- Bridge between an aluminium busbar in a battery module and the printed circuit beside it. It brings the bar's voltage to the circuit and, at three places, its heat to a thermistor.
- Datum: the bar's edge and top face. The top is free up to 11 mm in.
- The circuit's copper land, 18 mm long, lies 5 to 18 mm out and 1.3 mm below the bar's top. The circuit is reflow soldered before it meets the bar.
- The thermistor stands on the land, its near face 14.1 mm out. A frame round it leaves an opening 10.6 mm wide and 0.3 mm high above the land.
- A 0.3 mm film is pressed down over the bar and, except at the thermistors, the land, with 45° slopes.
- Current: 3 A at most; a fuse is meant to open below that. The land's flexible arm follows the bar's movement.
- Sealed pack, -20 to 60 °C.
- 28 a module, 1.4 million a year.

One end has to join copper in a reflow line and the other aluminium, which doesn't solder there. Nickel does both: it solders to the land and welds ultrasonically to the bar. At 1.4 million a year I stamp it from strip in a progressive die.

The strip is 10 × 0.2 mm, so it passes under the thermistor's frame with 0.3 mm a side and 0.1 mm above. At 3 A it carries 3 / 2 = 1.5 A/mm².

It lies on the land for 7.5 mm and ends 1.6 mm short of the thermistor, close enough to bring it heat. A 2 mm hole there lets gas out of the solder and serves as the die's pilot.

The step climbs 1.3 mm at 45°, the slope of the film above.  The upper flat begins 0.3 mm before the bar's edge, so the bend doesn't ride on the corner, and leaves 6 mm on the bar for the weld.

CAD program (FreeCAD, mm):

```python
"""Sensing tab. The bar's edge is at x = 39.5 and the bar lies toward +x; z = 0 is the top of the land, 1.3 below the bar's top."""

import FreeCAD as App
import Part
from FreeCAD import Vector
from math import cos, radians, sin, tan

TERMINALS = 123
BAR_T = 1.5
BAR_IN = 22  # from a terminal to the edge that faces the circuit
BAR_EDGE = TERMINALS / 2 - BAR_IN
FPC_T = 0.2
TAB_W, TAB_T, TAB_R, TAB_BEND_R = 10, 0.2, 1, 0.4
TAB_FROM, TAB_KNEE, TAB_TO = 27, BAR_EDGE - 0.5, BAR_EDGE + 6  # from the top of the land up onto the busbar
TAB_HOLE_Y, TAB_HOLE_D = 30, 2  # vents the solder
RAMP = 45


def tab_line(bar_t):
    """Corners (x, z) of the middle plane of a tab that climbs onto a busbar so thick."""
    low, rise = TAB_T / 2, bar_t - FPC_T
    return [(TAB_FROM, low), (TAB_KNEE - rise / tan(radians(RAMP)), low), (TAB_KNEE, low + rise), (TAB_TO, low + rise)]


def arc(centre, r, a0, a1):
    """An arc in the XZ plane from angle a0 to angle a1."""
    points = [centre + Vector(r * cos(radians(a)), 0, r * sin(radians(a))) for a in (a0, (a0 + a1) / 2, a1)]
    return Part.Arc(*points).toShape()


def bent_section(line, radius, t):
    """Side view of a strip that is bent along this middle line."""
    (x0, low), (x1, _), (x2, high), (x3, _) = line
    mid_r = radius + t / 2
    setback = mid_r * tan(radians(RAMP / 2))
    c1 = Vector(x1 - setback, 0, low + mid_r)
    c2 = Vector(x2 + setback, 0, high - mid_r)

    # the bends, first along the underside, then back along the top
    bends = [
        arc(c1, radius + t, -90, RAMP - 90),
        arc(c2, radius, RAMP + 90, 90),
        arc(c2, radius + t, 90, RAMP + 90),
        arc(c1, radius, RAMP - 90, -90),
    ]
    ends = [[v.Point for v in (b.Vertexes[0], b.Vertexes[-1])] for b in bends]
    start = Vector(x0, 0, low - t / 2), Vector(x0, 0, low + t / 2)
    stop = Vector(x3, 0, high - t / 2), Vector(x3, 0, high + t / 2)

    edges = [
        Part.makeLine(start[0], ends[0][0]),
        bends[0],
        Part.makeLine(ends[0][1], ends[1][0]),
        bends[1],
        Part.makeLine(ends[1][1], stop[0]),
        Part.makeLine(stop[0], stop[1]),
        Part.makeLine(stop[1], ends[2][0]),
        bends[2],
        Part.makeLine(ends[2][1], ends[3][0]),
        bends[3],
        Part.makeLine(ends[3][1], start[1]),
        Part.makeLine(start[1], start[0]),
    ]
    return Part.Face(Part.Wire(edges))


bar_t = BAR_T

section = bent_section(tab_line(bar_t), TAB_BEND_R, TAB_T)
tab = section.translated(Vector(0, -TAB_W / 2, 0)).extrude(Vector(0, TAB_W, 0))

# the upright edges at the four corners are as long as the tab is thick
corners = [e for e in tab.Edges if abs(e.Length - TAB_T) < 1e-5]
tab = tab.makeFillet(TAB_R, corners)

hole = Part.makeCylinder(TAB_HOLE_D / 2, 2 * bar_t, Vector(TAB_HOLE_Y, 0, -bar_t))
result = tab.cut(hole)
Part.show(result)
```
